Design the output hub of an arm's wrist drive. It takes torque from the gear to the gripper's foot: 31 N m lasting and 70 N m at peak.

Datum is the rear face of the output bearing, with z toward the hand.

- Bearing: 40 × 52 × 7 mm, from z = 0 to 7. Its inner ring is 43.8 mm across at the shoulder.
- Seal sleeve: bore 40.05 mm, bonded on the hub from z = 7 to 16.
- Gear cup: boss 34 mm across with a 16 mm bore, its face at z = −2, drilled to suit you.
- Gripper foot: flat seat at z = 16.2, also drilled to suit.

A 0.2 mm friction shim, coefficient 0.6, lies in each of the two joints. A slip ring's 7 mm stem turns with the hub and must pass along its axis. The hub runs in oil, which may take up some sea water. 24 a year.

Two bolted faces lie only 18 mm apart, so the threads from both ends have to pass each other. Six M6 threads on a 30 mm circle face the hand. Six M5 on a 24 mm circle face the gear, turned by 30°. That leaves 2 mm of metal between neighbours.

Friction carries the torque. At 70 N m the gear side needs 70 / (0.6 × 0.012) = 9.7 kN of clamp, 1.6 kN a screw, and the larger circle needs less.

The hub is turned from stainless 316, which stands sea water and holds these threads. A 40.01 mm seat takes bearing and sleeve. Behind it a 43.4 mm collar backs the inner ring and stays inside its shoulder. A 15.99 mm pilot, 2.2 mm long, centres the gear cup within 0.01 mm. The 10 mm bore clears the stem by 1.5 mm all round.

CAD program (CadQuery, mm):

```python
"""Wrist hub. Z points toward the hand, and the rear face of the output bearing, the brief's datum, is at z = 22 here."""

import cadquery as cq

SMALL = dict(cup=29, boss_circle=24, boss_screw=5, pilot=16, bearing=52, bearing_width=7)
FRONT = 35
COVER_LIP = 6
HUB_D = 40
HUB_FACE = 38
HUB_CIRCLE = 30
HUB_THREAD = 10.5
SHIM = 0.2
PITCH = {3: 0.5, 4: 0.7, 5: 0.8, 6: 1, 8: 1.25, 10: 1.5, 20: 2.5}
PILOTING = 0.01


def turned(*points):
    """Revolves a half section about Z. A point is (radius, z)."""
    return cq.Workplane("XZ").polyline(points).close().revolve(360, (0, 0, 0), (0, 1, 0))


def tapped(places, size, depth):
    """Blind threads, drilled three pitches deeper."""
    pitch = PITCH[size]
    core, end = size - pitch, -depth - 3 * pitch
    tool = turned(
        (0, 0.2),
        (size / 2, 0.2),
        (size / 2, -depth),
        (core / 2, -depth),
        (core / 2, end),
        (0, end - 0.3 * core),
    ).val()
    return places.cutEach(lambda place: tool.moved(place), True)


def bearing_back(gear):
    return FRONT - COVER_LIP - gear["bearing_width"]


def datum(gear):
    """The underside of the circular spline."""
    return bearing_back(gear) - 2 - gear["cup"]


gear = SMALL
hollow = True

back, collar, pilot = bearing_back(gear), HUB_D + 0.28 * (gear["bearing"] - HUB_D), gear["pilot"] - PILOTING
foot = datum(gear) + gear["cup"] + SHIM
hub_r = (HUB_D + 0.01) / 2

part = turned(
    (0, HUB_FACE),
    (hub_r - 0.6, HUB_FACE),
    (hub_r, HUB_FACE - 0.6),
    (hub_r, back),
    (collar / 2, back),
    (collar / 2, foot),
    (pilot / 2, foot),
    (pilot / 2, back - 4 + 0.4),
    (pilot / 2 - 0.4, back - 4),
    (0, back - 4),
)

top = cq.Workplane("XY", origin=(0, 0, HUB_FACE))
underside = cq.Workplane(cq.Plane(origin=(0, 0, foot), xDir=(1, 0, 0), normal=(0, 0, -1)))

if hollow:
    part = part.copyWorkplane(top).pushPoints([(0, 0)]).hole(10)
else:
    part = tapped(part.copyWorkplane(top).pushPoints([(0, 0)]), 10, HUB_THREAD)
part = tapped(part.copyWorkplane(top).polarArray(HUB_CIRCLE / 2, 0, 360, 6), 6, 10)
part = tapped(part.copyWorkplane(underside).polarArray(gear["boss_circle"] / 2, 30, 360, 6), gear["boss_screw"], 10.5)

result = part
```
